- Closes the grease-filled room of three spur gears on the side of a robot's wrist; taken off for service.
- Datum: the machined rim, and the axis of the first gear.
- Rim outline: a band round two circles, 61 radius at the datum and 42 radius at 104 mm along.
- Threads in the rim: M4, 9 deep. Four at 55.5 radius (80°, 145°, 215°, 280°), and four at 36.5 radius about the second centre (±30°, ±90°).
- Shaft ends inside stand 1 mm below the rim.
- Liquid sealant on the rim closes the joint.
- Outside, a welding head sweeps past. It turns about an axis 128 mm beneath the rim's long centre line, and its plate passes 148 mm from that axis: at the rim's widest, nothing may stand over 6.8 mm above the rim, screw heads included.
- No load but grease pressure and the odd knock. Spatter and dust.
- 80 a year.

The shafts stop below the rim, so the cover needs no dome and can be a flat blank. That makes it a laser job with no bending and no machining: outline and eight 4.5 mm holes in one cut.

Thickness is the one real choice. The longest stretch between screws is 96 mm, along the straight flanks, and the sheet must stay flat there, so that the sealant on the rim keeps the grease in. I take 4 mm of 5052-H32, which is light on a moving wrist and doesn't rust.

With low button heads of 2.2 mm, the whole stands 6.2 mm above the rim and leaves the passing head 2.4 mm of room at the nearest screws, those at 80° and 280°. The edge follows the rim exactly, so there is no lip to catch a hose.

The model, in CadQuery:

```python
"""Side cover. The first gear's axis is the y axis, the rim lies at y = 128, and the cover's outside looks along +y."""

import math
import cadquery as cq


def polar(radius, angle, centre=(0, 0)):
    return centre[0] + radius * math.cos(math.radians(angle)), centre[1] + radius * math.sin(math.radians(angle))


def pear(workplane, r0, r1, length):
    """A band round two circles, one at the origin and one at (length, 0)."""
    turn = math.degrees(math.acos((r0 - r1) / length))
    return (
        workplane.moveTo(*polar(r0, turn))
        .threePointArc((-r0, 0), polar(r0, -turn))
        .lineTo(*polar(r1, -turn, (length, 0)))
        .threePointArc((length + r1, 0), polar(r1, turn, (length, 0)))
        .close()
    )


CLEAR = {3: 3.4, 4: 4.5, 5: 5.5, 6: 6.6, 8: 9, 10: 11, 12: 13.5, 16: 17.5, 20: 22}  # ISO 273
MODULE = 2  # of the three spur gears under the cover
SIDE_GEAR_TEETH = 26
IDLER_X = MODULE * SIDE_GEAR_TEETH
J6_APEX = 2 * IDLER_X
SIDE_RIM_Y = 128
SIDE_COVER_TAPS = [*(polar(55.5, a) for a in (80, 145, 215, 280)), *(polar(36.5, a, (J6_APEX, 0)) for a in (-90, -30, 30, 90))]
SIDE_COVER_T = 4

result = (
    pear(cq.Workplane("XZ").workplane(offset=-SIDE_RIM_Y), 61, 42, J6_APEX)
    .pushPoints(SIDE_COVER_TAPS)
    .circle(CLEAR[4] / 2)
    .extrude(-SIDE_COVER_T)
)
```
